Main chassis plate of an 88 kg indoor robot, 400 a year, smooth beneath. Positions are x/y in mm from the drive axle's middle, y rearward: it lies inside a shell 354 wide, y −259 to 275, front corners R17, and clears tyres (x beyond ±109, y ±85), axle blocks (x ±65 to ±103, y ±62), moving castor heads 63 × 95 at ±143.5/−194.5, a battery bay (x ±89, y from 119.5) and motor plugs 36 × 43 at 0/−68. It joins, by M6, uprights ±45/−125, ±100/233; housings ±73, ±95, ±160/±102; battery box ±100/140, 212; rear castors 45 × 74 about ±143.5/210.5; pivot blocks ±58/−208 (5 mm pins ±68/−128, −214; 950 N rearward each); clevises ±80, ±106/−132 (1,600 N upward each); bump posts ±100/−171; and, by M4, shell ±167/−130, 135, ±106/−249; driver ±43.5/2, ±30/107.5; channel ±24/±82; plug plate ±30/−58; lidar ±43/−217, −181; camera ±52/−247.

Everything hangs on this plate and nothing may show below it, so the screws from beneath must sink in. An M6 countersunk head needs a seat 3.2 mm deep; that sets 4 mm, since 3 mm would leave the heads proud. The same 4 mm gives M4 screws more than five threads, so brackets and driver need no nuts.

It is S355, laser-cut flat, then drilled, tapped and countersunk in a jig and powder coated.

The outline is 353 × 533 mm, 0.5 mm inside the shell. Openings leave 3 mm round the castor heads, 5 mm fore and aft of the tyres, and 4 mm inboard of the axle blocks. Straight across, the plate is narrowest between those blocks: 122 mm, of which 86 mm is steel where the plug opening cuts into it, and 78 mm in line with the plug plate's screws. The narrowest necks lie behind the tyres: each rear limb joins on through 36 mm, from the battery bay's corner to the tyre opening's, and the housing's hole at ±95/102 leaves about 30 mm of steel there. Inner corners have R3, so that no sharp notch starts a crack. The rear castors get holes for clinch nuts, and their screws go in from below.

The part in CadQuery (millimetres):

```python
"""Base plate."""

import math
import cadquery as cq

LENGTH, WIDTH = 540, 360
FRONT = -262
REAR = FRONT + LENGTH
SIDE = WIDTH / 2
CORNER_R = 20
SKIN = 3
SHELL_PLAY = 0.5
IN_SIDE, IN_FRONT, IN_REAR = SIDE - SKIN, FRONT + SKIN, REAR - SKIN
CLEAT_HOLE = 10
BOX_T = 2
BASE_T = 4
SUNK_CLEAR, SUNK_HEAD = {4: 5, 6: 7}, {4: 8.96, 6: 13.44}  # seats of ISO 10642 screws
CLINCH = {4: (5.4, 7.9, 2), 6: (8.7, 11, 4)}  # self-clinching nuts: hole, body, height
FRAME_SIDE, FRAME_FRONT = IN_SIDE - SHELL_PLAY, IN_FRONT + SHELL_PLAY
FRONT_POST_X = 45
FRONT_POST_Y = -125
REAR_POST_X = 100
REAR_POST_Y = 233
POSTS = [(s * x, y) for x, y in ((FRONT_POST_X, FRONT_POST_Y), (REAR_POST_X, REAR_POST_Y)) for s in (1, -1)]
FLOOR_CLEATS = [(IN_SIDE, -130, 90), (IN_SIDE, 135, 90), (-IN_SIDE, -130, -90), (-IN_SIDE, 135, -90),
                (106, IN_FRONT, 0), (-106, IN_FRONT, 0)]  # place on the wall and turn
WHEEL_D = 170
SHOULDER_X = 103
BLOCK_W = 38
BLOCK_L = 124
ROD_X = SHOULDER_X - BLOCK_W / 2
WHEEL_WAY_X, WHEEL_WAY_HALF = SHOULDER_X + 3, WHEEL_D / 2 + 5
HOUSING_STUDS = [(x, y) for y in (102, -102) for x in (ROD_X - 11, ROD_X + 11, 160)]
CHANNEL_SCREWS = [(x, y) for x in (24, -24) for y in (82, -82)]
LEAD_Y = -68
LEAD_WAY = (36, 43)
PLUG_PLATE_SCREWS = [(30, 10), (-30, 10)]
BOX_FRONT = 117.5
BOX_HALF = 89
BOX_STUDS = [(x, y) for x in (100, -100) for y in (140, 212)]
CASTOR_X = 143.5
CASTOR_INSET = 67.5
CASTOR_Y = FRONT + CASTOR_INSET
CASTORS = [(s * CASTOR_X, y, turn) for y, turn in ((CASTOR_Y, 0), (REAR - CASTOR_INSET, 180)) for s in (1, -1)]
CASTOR_PLATE = (63, 95, 3)
CASTOR_HOLES = [(x, y) for x in (22.5, -22.5) for y in (37, -37)]
ARM_W = 48
ARM_GAP = 3
ARM_Y = (CASTOR_PLATE[1] - ARM_W) / 2
PIVOT_X = 68
PIVOT_Y = CASTOR_Y + ARM_Y
SPRING_PIN_D = 5
SPRING_PINS = [(0, 43), (0, -43)]
POST_REACH = 32
ROCKER_X = 93
ROCKER_Y = -132
CLEVIS_SCREWS = [(13, 0), (-13, 0)]
PIVOT_SCREW = (-10, -37)
BAY_FRONT = BOX_FRONT + BOX_T
LIDAR_Y = FRONT + 63
LIDAR_FEET = [(x, y) for x in (43, -43) for y in (18, -18)]
CAMERA_BACK = -233
CAMERA_FEET = [(x, -14) for x in (52, -52)]
DRIVER_Y = 37
DRIVER_SCREWS = [(s * x, y) for s in (1, -1) for x, y in ((43.5, -35), (30, 70.5))]


def about(centre, places):
    return [(centre[0] + x, centre[1] + y) for x, y in places]


CLEAT_SCREWS = [(x - CLEAT_HOLE * math.sin(math.radians(turn)), y + CLEAT_HOLE * math.cos(math.radians(turn)))
                for x, y, turn in FLOOR_CLEATS]
BRACKET_SCREWS = about((0, LIDAR_Y), LIDAR_FEET) + about((0, CAMERA_BACK), CAMERA_FEET)
BASE_TAPS = BRACKET_SCREWS + CHANNEL_SCREWS + about((0, DRIVER_Y), DRIVER_SCREWS) + about((0, LEAD_Y), PLUG_PLATE_SCREWS)
CASTOR_SCREWS = [p for x, y, _ in CASTORS for p in about((x, y), CASTOR_HOLES)]
CASTOR_NUTS = [(x, y) for x, y in CASTOR_SCREWS if y > 0]
BLOCK_SCREWS = [(s * (PIVOT_X + PIVOT_SCREW[0]), PIVOT_Y + PIVOT_SCREW[1]) for s in (1, -1)]
BLOCK_PINS = [p for s in (1, -1) for p in about((s * PIVOT_X, PIVOT_Y), SPRING_PINS)]
CLEVIS_BOLTS = [p for s in (1, -1) for p in about((s * ROCKER_X, ROCKER_Y), CLEVIS_SCREWS)]
BUMP_POSTS = [(s * (PIVOT_X + POST_REACH), PIVOT_Y) for s in (1, -1)]

block_way, castor_way = SHOULDER_X - BLOCK_W - 4, CASTOR_X - CASTOR_PLATE[0] / 2 - ARM_GAP
plate = (
    cq.Workplane("XY")
    .pushPoints([(0, FRAME_FRONT)])
    .rect(2 * FRAME_SIDE, IN_REAR - SHELL_PLAY - FRAME_FRONT, centered=(True, False))
    .extrude(BASE_T)
    .edges("|Z").edges("<Y").fillet(CORNER_R - SKIN - SHELL_PLAY)
    .pushPoints([(SIDE, 0), (-SIDE, 0)])
    .rect(2 * (SIDE - WHEEL_WAY_X), 2 * WHEEL_WAY_HALF).cutBlind(BASE_T)
    .pushPoints([(SIDE, 0), (-SIDE, 0)])
    .rect(2 * (SIDE - block_way), BLOCK_L + 6).cutBlind(BASE_T)
    .pushPoints([(SIDE, CASTOR_Y), (-SIDE, CASTOR_Y)])
    .rect(2 * (SIDE - castor_way), CASTOR_PLATE[1] + 2 * ARM_GAP).cutBlind(BASE_T)
    .pushPoints([(0, REAR)])
    .rect(2 * BOX_HALF, 2 * (REAR - BAY_FRONT)).cutBlind(BASE_T)
    .pushPoints([(0, LEAD_Y)])
    .rect(*LEAD_WAY).cutBlind(BASE_T)
    .edges("|Z").filter(lambda e: e.Center().y > FRAME_FRONT + 1).fillet(3)
)

housing_studs = [(s * x, y) for s in (1, -1) for x, y in HOUSING_STUDS]
underside = cq.Workplane(cq.Plane(origin=(0, 0, 0), xDir=(-1, 0, 0), normal=(0, 0, -1)))
plate = (
    plate.copyWorkplane(underside)
    .pushPoints(housing_studs + BOX_STUDS).hole(7)
    .pushPoints(CASTOR_NUTS).hole(CLINCH[6][0])
    .pushPoints(BASE_TAPS).hole(4)  # M4
    .pushPoints(BLOCK_PINS).hole(SPRING_PIN_D)
    .pushPoints(POSTS + BLOCK_SCREWS + CLEVIS_BOLTS + BUMP_POSTS).cskHole(SUNK_CLEAR[6], SUNK_HEAD[6], 90)
    .pushPoints(CLEAT_SCREWS).cskHole(SUNK_CLEAR[4], SUNK_HEAD[4], 90)
)

result = plate
```
